- Shelf for the fixed end of a closed cable sleeve, 70 mm wide, that rolls along beside a moving bridge.
- Stands on six posts with M5 threads in their tops. From the front outer one's row: 0, 99 and 280 mm back; 30 mm outward and 7 mm inward of the sleeve's middle line.
- The sleeve's end bracket takes two M4 screws, 250 mm back, at ±29 mm from the middle line. From there the sleeve runs forward and rolls over the front posts.
- Nothing may stand up under the sleeve.
- Load: the sleeve and its cables, and now and then a hand with 150 N.
- Cleanroom, 12 a year.

The sleeve rolls over the post screws, so they must lie flush. Countersunk M5 heads are about 3 mm deep, which a 5 mm plate can take with metal left under them.

The tray is a flat piece of 6061, 320 x 78 mm, 4 mm wider than the sleeve on each side. It is laser-cut, brushed, then countersunk and tapped in a jig, and anodised.

Its longest span is 181 mm. A hand with 150 N in the middle gives 150 × 181 / 4 = 6.8 N·m, and on 78 x 5 mm that is 21 MPa, so no folded edges are needed. The end bracket's two M4 holes are tapped in the plate, so nobody has to hold nuts from below.

The model, in CadQuery:

```python
"""Left tray. x runs back from the plate's front edge, which lies 28 mm before the front posts; y runs outward from the sleeve's middle line, and z up from the posts' tops."""

import cadquery as cq

SIDES = (-1, 1)
EDGE_BREAK = 0.3  # cut edges that a hand meets are broken; holes with a shorter rim stay sharp
M5_CLEAR = 5.5  # ISO 273 medium
ARM_W = 78
TRAY_FROM, TRAY_L, TRAY_T = -1283, 320, 5
TRAY_POSTS = [(x, y) for x in (28, 127, 308) for y in (-7, 30)]  # back from the plate's front edge, and outward from the sleeve's middle line
TONGUE = 30
TONGUE_EDGE = 6
BRIDGE_CHAIN_W, BRIDGE_CHAIN_X = 70, -1020


def tongue_holes(chain_w, x):
    """Screws of the sleeve's end bracket, whose rear edge lies at x."""
    return [(x - TONGUE / 2, s * (chain_w / 2 - TONGUE_EDGE)) for s in SIDES]


def make_left_tray(edge=EDGE_BREAK):
    tray = (
        cq.Workplane("XY")
        .box(TRAY_L, ARM_W, TRAY_T, centered=(False, True, False))
        .edges("|Z")
        .fillet(2)
    )
    if edge:
        tray = tray.faces("<Z or >Z").edges().chamfer(edge)
    return (
        tray
        .faces(">Z")
        .workplane(origin=(0, 0, TRAY_T))
        # Upright holes for ISO 10642 screws
        .pushPoints(TRAY_POSTS)
        .cskHole(M5_CLEAR, 2 * 1.12 * 5, 90)
        .faces(">Z")
        .workplane(origin=(0, 0, TRAY_T))
        .pushPoints(tongue_holes(BRIDGE_CHAIN_W, BRIDGE_CHAIN_X - TRAY_FROM + TONGUE))
        .hole(4)
    )


result = make_left_tray()
```
